Please design the panel that closes the back of our digestion workstation's electrical bay. Measure x from the cabinet's left side as seen from the front, and z from the floor.

- Room: x 1.5 to 974.5, z 48 to 923.5.
- Frame posts: M4 threads at x 16.5 and 959.5, z 64, 380 and 880.
- Two exhaust pipes pass at (338, 102) and (315, 600), in grommets that need Ø87 holes.
- Mains inlet at (715, 130): body 32.6 x 24.6, two M3 screws 42 apart, level with its middle.
- An 80 mm fan sits inside at (150, 310), with M4 screws on a 71.5 square.
- Reagent cabinet and pump hood lie right of x 759, up to z 688. Their foam strips seal against the panel's inside, so it must have no vents there.

Power supplies and inverters warm the bay, so air must pass freely, but fingers must not. The panel carries the fan and the inlet, steadies the pipes, and comes off for service. 80 a year.

Nothing here needs a bend: the posts back both edges, and the load is a fan, a plug and the push of soft foam. So the panel is a flat sheet of DC01, 1.5 mm thick, laser-cut in one go and powder-coated. At 80 a year the laser cuts the vents without a punch tool.

The foam can bow the sheet outward, as no screw holds it between the posts. Whether it still seals is open: on the first panel, chalk on the foam must print an unbroken line. Where the line breaks, the foam must stand out further.

It measures 970 x 873, which leaves 1.5 mm beside each side skin and 1 mm under the top skin. With its top edge at z 923.5, where the room ends, the coat would make it jam there, so the edge lies at z 922.5. The six post holes are Ø4.5 for M4.

Air passes through four fields of eight slots, each slot 150 x 5. A slot opens 745 mm², so the fields give 238 cm² in all, and 5 mm is too narrow for a finger. In front of the fan, eight shorter slots, 60 x 5 at 8 mm pitch, stay inside its frame.

The inlet has a 33 x 25 window. Its two screw holes are Ø4.2, to take pressed-in M3 nuts, so the plug can be changed from outside.

The coat can keep the post screws from earthing the panel, and a loose mains wire would then make it live. So before it is coated, a bought terminal with a 6.3 mm blade is spot-welded inside at (680, 270) and the blade masked, for a wire from the bay's earth stud.

The model, in build123d:

```python
"""Rear skin."""

from functools import cache, wraps
from math import dist
from build123d import *

WIDTH, DEPTH, HEIGHT = 976, 845, 925
SKIN = 1.5
FOOT_H = 8
PAD_T = 15
PLINTH_H = 25
PLINTH_Z = FOOT_H + PAD_T
BASE_Z = PLINTH_Z + PLINTH_H
TUBE = 30
TOP_Z = HEIGHT - SKIN
POST_X = (SKIN + TUBE / 2, WIDTH - SKIN - TUBE / 2)
SKIN_SCREW_Z = (64, 380, 880)
STATION_X = 307
COOL_PORT_X = 31
FAN_HOLES = 71.5
BLOWERS = [(STATION_X + COOL_PORT_X, 102), (315, 600)]
DUCT_D = 75
INLET_AT = (715, 130)
CLEAR = {2.5: 2.9, 3: 3.4, 4: 4.5, 5: 5.5, 6: 6.6, 8: 9}
CLINCH_HOLE = {3: 4.2, 4: 5.4, 6: 8.7}
RIGHT = (1, 0, 0)
FRONT = (0, -1, 0)
BACK = (0, 1, 0)
UP = (0, 0, 1)
CUT = Mode.SUBTRACT


def about(size, middle=0):
    return (middle - size / 2, middle + size / 2)


def square(w, h=None, at=(0, 0)):
    return [(u, v) for u in about(w, at[0]) for v in about(h or w, at[1])]


def row(pitch, count, middle=0):
    return [middle + pitch * (k - (count - 1) / 2) for k in range(count)]


def on_y(y, points):
    return [(x, y, z) for x, z in points]


def corners(u, v, r=0):
    return [(u[0], v[0], r), (u[1], v[0], r), (u[1], v[1], r), (u[0], v[1], r)]


def outline(plane, points):
    """A closed sketch through (u, v) or (u, v, corner radius)."""
    with BuildSketch(plane) as sketch:
        Polygon(*[p[:2] for p in points], align=None)
        for r in {p[2] for p in points if len(p) > 2 and p[2]}:
            fillet([v for v in sketch.vertices() if any(p[2:] == (r,) and dist((v.X, v.Y), p[:2]) < 1e-6 for p in points)], r)
    return sketch.sketch


def prism(axis, span, points, mode=Mode.ADD):
    """Extrudes an outline along X (y, z), Y (x, z) or Z (x, y)."""
    plane, way = {"X": (Plane.YZ.offset(span[0]), RIGHT), "Y": (Plane.XZ.offset(-span[0]), BACK), "Z": (Plane.XY.offset(span[0]), UP)}[axis]
    extrude(outline(plane, points), amount=span[1] - span[0], dir=way, mode=mode)


def block(x, y, z, mode=Mode.ADD):
    with Locations((min(x), min(y), min(z))):
        Box(abs(x[1] - x[0]), abs(y[1] - y[0]), abs(z[1] - z[0]), align=Align.MIN, mode=mode)


def rods(points, way, d, length, mode=Mode.ADD):
    with Locations(*[Plane(p, z_dir=way) for p in points]):
        Cylinder(d / 2, length, align=(Align.CENTER, Align.CENTER, Align.MIN), mode=mode)


def holes(points, way, d, depth):
    rods(points, way, d, depth, CUT)


def slots(plane, points, length, width, depth, turn=0):
    with BuildSketch(plane) as sketch:
        with Locations(*points):
            SlotOverall(length, width, rotation=turn)
    extrude(sketch.sketch, amount=depth, both=True, mode=CUT)


def piece(make):
    """Builds a piece once, and labels it with its name."""
    @cache
    @wraps(make)
    def labelled():
        part = make()
        part.label = make.__name__[5:].replace("_", " ").capitalize()
        return part
    return labelled


REAR_SCREWS = [(x, z) for x in POST_X for z in SKIN_SCREW_Z]
REAR_VENTS, CABINET_FAN_AT = [(150, 160), (150, 740), (580, 300), (580, 740)], (150, 310)
INLET_SCREWS = [(x, INLET_AT[1]) for x in about(42, INLET_AT[0])]


@piece
def make_rear_skin():
    """Its earth terminal, a bought part, is spot-welded inside at (680, 270) before the coat."""
    with BuildPart() as skin:
        block((2 * SKIN, WIDTH - 2 * SKIN), (DEPTH - SKIN, DEPTH), (BASE_Z + SKIN, TOP_Z - 1))  # the coat needs room under the top skin
        holes(on_y(DEPTH, REAR_SCREWS), FRONT, CLEAR[4], SKIN)
        holes(on_y(DEPTH, BLOWERS), FRONT, DUCT_D + 12, SKIN)
        holes(on_y(DEPTH, INLET_SCREWS), FRONT, CLINCH_HOLE[3], SKIN)
        prism("Y", (DEPTH - SKIN, DEPTH), corners(about(33, INLET_AT[0]), about(25, INLET_AT[1]), 2), CUT)
        slots(Plane.XZ.offset(-DEPTH), [(x, z) for x, middle in REAR_VENTS for z in row(14, 8, middle)], 150, 5, SKIN)
        slots(Plane.XZ.offset(-DEPTH), [(CABINET_FAN_AT[0], z) for z in row(8, 8, CABINET_FAN_AT[1])], 60, 5, SKIN)
        holes(on_y(DEPTH, square(FAN_HOLES, at=CABINET_FAN_AT)), FRONT, CLEAR[4], SKIN)
    return skin.part


result = make_rear_skin()
```
